- Spacer between a servo's mounting lug and the metal side plate of a drone's tilting rotor head. Four hold each servo.
- Datum: the lug's outer face. The plate's inner face is 5.2 mm away and parallel to it.
- An M2 screw passes through plate, spacer and lug, and clamps them with about 400 N.
- Room: the servo's case stands 3.5 mm from the nearest screw axis. The lug is rounded at 2.8 mm round the hole.
- The four must match in length, so that the plates stay parallel and the bearings in them aligned.
- Vibration from a propeller at up to 9,000 rpm.
- 16 per aircraft, 640 a year.

This is a compression piece whose length matters and whose outside hardly does. So it is cut from bright 5 mm bar of 6061-T6, with the bar's own surface left as it is: drill through, chamfer, and face to 5.2 mm.

A diameter of 5 mm stays inside the lug's rounded edge and leaves 1 mm to the servo's case. The hole is 2.4 mm, free for M2. With 0.3 mm chamfers outside, each end bears on a ring from 2.4 to 4.4 mm, or 10.7 mm². At 400 N that is 37 MPa, far below the alloy's yield. Nylon would creep at that stress, and the screw would lose its tension.

The model, in FreeCAD:

```python
"""Servo sleeve."""

import FreeCAD as App
import Part
from FreeCAD import Vector

M2_CLEAR = 2.4
NECK_HALF = 13.7
CHEEK_THICK = 2
CHEEK_IN = NECK_HALF - CHEEK_THICK
LUG_TO = 6.5
POST_D = 5
POST_CHAMFER = 0.3
SLEEVE_LENGTH = CHEEK_IN - LUG_TO

post = Part.makeCylinder(POST_D / 2, SLEEVE_LENGTH)
rims = [e for e in post.Edges if isinstance(e.Curve, Part.Circle)]
post = post.makeChamfer(POST_CHAMFER, rims)
hole = Part.makeCylinder(M2_CLEAR / 2, SLEEVE_LENGTH + 2, Vector(0, 0, -1))

result = post.cut(hole)
Part.show(result)
```
